Design the clockwise propeller (seen from above) for a 50 g quadcopter with four rotors.

In hover it lifts 13 g. The motor then gives 0.62 mN m at about 18,600 rpm; expect up to 24,000 rpm at full throttle. The shaft is 0.8 mm across, plain, and stands 4.35 mm above the top of the motor's sleeve, which is 9.4 mm wide and doesn't turn. The next rotor's axis is 73 mm away in flight, and 13 mm when the craft is folded. There are 6.1 mm of height above the sleeve when the craft is folded, and the propeller must then lie along the body's side, next to its neighbour.

Users will hit walls and fingers with it, and should be able to pull it off and press on a new one by hand. 400,000 a year go into new craft.

Lying along the body when folded means two blades. With a radius of 28 mm the discs stay 17 mm apart, and a larger disc needs less power for the same lift.

Polypropylene bends on impact where a stiffer plastic would snap, and injection moulding makes hub and blades in one piece. The chord is widest, 7.6 mm, at a radius of 15 mm. The blade's angle falls from 29 degrees at the hub to 10 at the tip, since the tip moves fastest. The section is at most 0.9 mm thick, and both edges end in a flat of 0.5 mm, which fills in the mould and is blunt to fingers.

At 24,000 rpm a blade of about 0.106 g, centred near 15 mm, pulls with some 10 N. On about 2.5 mm2 at the root that is 4 MPa, which is low. A 0.7 mm blend leads the blade into the hub.

The hub is 4.3 mm wide and 5.8 high and starts 0.3 mm above the sleeve. Its bore is 0.76 mm, so it grips the shaft by 0.04 mm over 3.6 mm. A cone at its mouth finds the shaft.

The part in build123d (millimetres):

```python
"""Propeller A. Its z = 0 is the hub's underside, 0.3 above the sleeve's top.

SLEEVE_H, MOTOR_Z and HUB_Z are heights over the underside of the arm that carries the motor.
"""

import functools
import math
from build123d import *

ON_BASE = (Align.CENTER, Align.CENTER, Align.MIN)
SLEEVE_H = 12.1
LIP_T = 1.05
SHAFT_D = 0.8
SHAFT_OUT = 5.4
MOTOR_Z = SLEEVE_H - LIP_T
PROP_R, HUB_D, HUB_H, ROOT_BLEND = 28, 4.3, 5.8, 0.7
HUB_Z = SLEEVE_H + 0.3
BLADE_T, BLADE_LAND = 0.9, 0.5
BLADE_Z, BLADE_RISE, CAMBER = 2.5, 0.8, 0.3  # at the hub, from there to the tip, at the widest chord
ROOT_ANGLE, TIP_ANGLE = 32, 10
BLADE_ROWS = [(1.2, 2.9), (4, 4.4), (7.5, 6.0), (11, 7.1), (15, 7.6), (19, 7.4), (22.5, 6.5), (25, 5.2), (26.6, 3.8), (27.5, 2.4), (PROP_R, 1.0)]


def tan(angle):
    return math.tan(math.radians(angle))


def chord_line(r):
    """The height of the chord's middle at that radius, and its slope."""
    return BLADE_Z + BLADE_RISE * r / PROP_R, tan(TIP_ANGLE + (ROOT_ANGLE - TIP_ANGLE) * (1 - r / PROP_R) ** 2)


def blade_section(r, chord):
    """A cambered section with a land at each edge. The leading edge is at -y, and high."""
    (z, slope), full = chord_line(r), chord / max(c for _, c in BLADE_ROWS)
    half, rise, camber = chord / 2, chord / 2 * slope, CAMBER * full**2
    belly = (BLADE_LAND + (BLADE_T - BLADE_LAND) * math.sqrt(full)) / 2
    lead, trail = ([(r, -way * half, z + way * rise + up * BLADE_LAND / 2) for up in (1, -1)] for way in (1, -1))
    return Wire([Edge.make_bezier(lead[0], (r, 0, z + 2 * (camber + belly) - BLADE_LAND / 2), trail[0]), Edge.make_line(*trail),
                 Edge.make_bezier(trail[1], (r, 0, z + 2 * (camber - belly) + BLADE_LAND / 2), lead[1]), Edge.make_line(lead[1], lead[0])])


@functools.cache
def make_propeller_a():
    """Turns clockwise, seen from above."""
    blade = Solid.make_loft([blade_section(*row) for row in BLADE_ROWS])
    with BuildPart() as prop:
        Cylinder(HUB_D / 2, HUB_H, rotation=(0, 0, 90), align=ON_BASE)
        fillet(prop.edges().group_by(Axis.Z)[-1], 0.9)
        with PolarLocations(0, 2):
            add(blade)
        fillet(prop.edges(Select.NEW), ROOT_BLEND)
        # Press fit on the 0.8 shaft, with a lead-in: 0.04 tight, twice the scatter of the ground core pin
        Cylinder(SHAFT_D / 2 - 0.02, MOTOR_Z + SHAFT_OUT - HUB_Z, align=ON_BASE, mode=Mode.SUBTRACT)
        Cone(SHAFT_D / 2 + 0.3, SHAFT_D / 2 - 0.02, 0.4, align=ON_BASE, mode=Mode.SUBTRACT)
    return prop.part


result = make_propeller_a()
```
